This cap covers the place where a motor's power lead enters, and it holds the lead. x runs rearward along the motor, y across, and height is counted from the motor's flat top; all in mm.

Two M2.5 threads, 4.2 deep, stand at x = 15, y = ±10. The front 2 of the cap overhangs a separate housing and must not press on it. A gasket 1 thick works best squeezed to 0.8.

The lead, 7 across, leaves toward +y with its axis at x = 7.7, height 5.1. It carries a crimped ferrule, 8 across and 3 long, and a rubber ring, 3.5 long and 8.6 across when squeezed, with a rib 0.8 high and 1.4 wide on its sides. Inside, four cores turn into the lead; one loops up to height 8. An earth screw also stands inside, at x = 7.8, y = −8.7, its head 5.5 across and its top at height 4.3; the lug under it reaches to x = 12.6, y = −3.

People tug the lead with 100 N. Room: 24 long, 32 wide, 16 high. Water jets, oil, knocks. 5,000 a year.

A tug must go into the cap and its screws, never into the wires. So the ferrule sits in a pocket behind a wall with a notch just wider than the lead. Half the ferrule's rim is about 5 mm², so 100 N presses on it with some 19 MPa, which die-cast A380 takes. A moulded plastic cap could creep under repeated tugs or crack when knocked.

The notch opens downward. The cap therefore drops over the finished lead, ring and ferrule, and the casting needs no side core for it.

The screws stand toward the rear, and the gasket in front of them pushes the nose up. Two heels, 0.8 mm high, run from the screws to the rear corners. They set the gasket's squeeze and stop the cap from tipping back. A skirt under the nose hangs 0.2 mm clear of the housing.

The cap is 19.5 x 29 mm and stands 11 mm high, with 2 mm walls at the rear and opposite the lead, and a 1.6 mm roof. The screw heads are sunk 2 mm, out of the way of knocks.

The part in FreeCAD (millimetres):

```python
"""Power cap. x = 0 is its front end, and z = 0 its underside, 0.8 above the motor's flat top.

In POWER_CAP, z, screw_z and cable_z are counted along the motor from its front flange. Names that end in _X or _x are places across the motor, on this part's y.
"""

import math

import FreeCAD as App
import Part
from FreeCAD import Vector

CORE_DRAFT = 2
CAST_R = 0.6
M25_CLEAR = 2.9
CAP_W, CAP_TOP, CAP_DRAFT, CAP_EDGE_R = 29, 11, 1.5, 0.8
CAP_WALL, CAP_ROOF, CAP_BOSS_D, CAP_BOSS_R, CAP_RECESS_D, CAP_CORE_DRAFT = 2, 1.6, 7.6, 3, 5.2, 3  # inside
GASKET_GAP = 0.8
HEEL_LEAD = 0.8
SKIRT_L = 1.3
SKIRT_H = 0.6
CAP_H = CAP_TOP - GASKET_GAP
POWER_CAP = dict(z=75.5, length=19.5, end_r=1.5, screw_z=90.5, screw_x=10, seat=6.5, cable_z=83.2, front_wall=4.5)
RING_R = 4.3
RING_X = 11.5
RING_RIB = 0.8
RING_RIB_W = 1.4
CABLE_WALL_X, CABLE_NOTCH_R = 10.4, 3.55  # the wall that a cable's ferrule bears on
FERRULE_D = 8
FERRULE_X = 7


def slope(length, angle):
    return length * math.tan(math.radians(angle))


def cap_screws(cap, start=0):
    return [(cap["screw_z"] - start, side * cap["screw_x"]) for side in (1, -1)]


def drafted_box(x0, y0, x1, y1, height, draft):
    """A box on z = 0 whose four sides lean inwards."""
    s = slope(height, draft)
    box = Part.makeWedge(x0, 0, -y1, s - y1, x0 + s, x1, height, -y0, -y0 - s, x1 - s)
    box.rotate(Vector(0, 0, 0), Vector(1, 0, 0), 90)
    return box


def top_ends(box, height):
    """The top edges that run along y."""
    return [e for e in box.Edges
            if e.CenterOfMass.z > height - 0.01 and abs(e.Vertexes[0].X - e.Vertexes[-1].X) < 0.01]


def rounded_rectangle(x, y, z, width, depth, r):
    arcs = []
    for i, (sx, sy) in enumerate([(1, 1), (-1, 1), (-1, -1), (1, -1)]):
        centre = Vector(x + sx * (width / 2 - r), y + sy * (depth / 2 - r), z)
        arcs.append(Part.makeCircle(r, centre, Vector(0, 0, 1), 90 * i, 90 * (i + 1)))
    edges = []
    for arc, following in zip(arcs, arcs[1:] + arcs[:1]):
        edges += [arc, Part.makeLine(arc.Vertexes[-1].Point, following.Vertexes[0].Point)]
    return Part.Wire(edges)


def ring_outline(y, x=0, grow=0, rib=0):
    """The arch of a cable ring, across the cable at y; rib widens its upright flanks."""
    r, foot = RING_R + grow, slope(RING_R, 3)
    points = [
        Vector(x + r + rib, y, RING_R),
        Vector(x + r + rib + foot, y, 0),
        Vector(x - r - rib - foot, y, 0),
        Vector(x - r - rib, y, RING_R),
    ]
    edges = [Part.makeLine(a, b) for a, b in zip(points, points[1:])]
    if rib:
        edges.append(Part.makeLine(points[-1], points[0]))
    else:
        edges.append(Part.Arc(points[-1], Vector(x, y, RING_R + r), points[0]).toShape())
    return Part.Face(Part.Wire(edges))


def cap_room(cap):
    """The hollow of a cap, less the screw bosses; the wall that holds the cable ring is thicker."""
    length, inner, height = cap["length"], CAP_W / 2 - CAP_WALL, CAP_H - CAP_ROOF
    room = drafted_box(cap["front_wall"], -inner, length - CAP_WALL, CABLE_WALL_X, height, CAP_CORE_DRAFT)
    room = room.makeFillet(max(cap["end_r"] - CAP_ROOF, 1.2), top_ends(room, height))
    room = room.makeFillet(CAP_EDGE_R, [e for e in room.Edges
                                        if e.CenterOfMass.z > 1 and abs(e.CenterOfMass.y) > CABLE_WALL_X / 2])
    walls = room.Shells[0]

    bosses = []
    grow = slope(CAP_H, CAP_CORE_DRAFT)
    for x, y in cap_screws(cap, cap["z"]):
        middle, depth = y / abs(y) * CAP_W / 2, CAP_W - 2 * abs(y) + CAP_BOSS_D
        foot = rounded_rectangle(x, middle, 0, CAP_BOSS_D, depth, CAP_BOSS_R)
        top = rounded_rectangle(x, middle, CAP_H, CAP_BOSS_D + 2 * grow, depth + 2 * grow, CAP_BOSS_R + grow)
        bosses.append(Part.makeLoft([foot, top], True, True))
    for boss in bosses:
        room = room.cut(boss)

    # the edges where the bosses meet the walls and the roof
    seams = []
    for e in room.Edges:
        p = e.valueAt((e.FirstParameter + e.LastParameter) / 2)
        v = Part.Vertex(p)
        if (p.z > 0.1 and v.distToShape(walls)[0] < 1e-3
                and min(v.distToShape(boss)[0] for boss in bosses) < 1e-3):
            seams.append(e)
    return room.makeFillet(CAST_R, seams)


def ferrule_pocket(cable):
    start = FERRULE_X - 0.6
    pocket = drafted_box(cable - 1.5 * RING_R, start, cable + 1.5 * RING_R, CABLE_WALL_X, CAP_H, CAP_CORE_DRAFT)
    arch = ring_outline(0, cable, grow=FERRULE_D / 2 + 0.1 - RING_R)
    return pocket.common(arch.extrude(Vector(0, CAP_W, 0)))


def cap_body(cap):
    length, cable = cap["length"], cap["cable_z"] - cap["z"]
    body = drafted_box(0, -CAP_W / 2, length, CAP_W / 2, CAP_H, CAP_DRAFT)
    body = body.makeFillet(cap["end_r"], top_ends(body, CAP_H))
    body = body.makeFillet(CAP_EDGE_R, [e for e in body.Edges
                                        if e.CenterOfMass.z > 1 and abs(e.CenterOfMass.y) > CAP_W / 3])
    body = body.cut(cap_room(cap))
    body = body.cut(ferrule_pocket(cable))
    body = body.cut(ring_outline(FERRULE_X, cable, grow=CABLE_NOTCH_R - RING_R).extrude(Vector(0, CAP_W, 0)))
    body = body.cut(ring_outline(RING_X, cable).extrude(Vector(0, CAP_W, 0)))
    body = body.cut(ring_outline(RING_X, cable, rib=RING_RIB).extrude(Vector(0, RING_RIB_W, 0)))
    widen = slope(CAP_H, CORE_DRAFT)
    for x, y in cap_screws(cap, cap["z"]):
        seat = Vector(x, y, cap["seat"] - GASKET_GAP)
        body = body.cut(Part.makeCone(CAP_RECESS_D / 2, CAP_RECESS_D / 2 + widen, CAP_H, seat))
        body = body.cut(Part.makeCone(M25_CLEAR / 2, M25_CLEAR / 2 + widen, CAP_H, Vector(x, y, 0)))
    return body.removeSplitter()


length, screws = POWER_CAP["length"], cap_screws(POWER_CAP, POWER_CAP["z"])
x, y = screws[0]
heel = Part.makeBox(length - x + HEEL_LEAD, CAP_W / 2 - y + HEEL_LEAD, GASKET_GAP,
                    Vector(x - HEEL_LEAD, y - HEEL_LEAD, -GASKET_GAP))
heel = heel.cut(Part.makeCylinder(M25_CLEAR / 2, GASKET_GAP, Vector(x, y, -GASKET_GAP)))
skirt = Part.makeBox(SKIRT_L, CAP_W, SKIRT_H, Vector(0, -CAP_W / 2, -SKIRT_H))

part = cap_body(POWER_CAP)
for piece in (heel, heel.mirror(Vector(0, 0, 0), Vector(0, 1, 0)), skirt):
    part = part.fuse(piece)

result = part.removeSplitter()
Part.show(result)
```
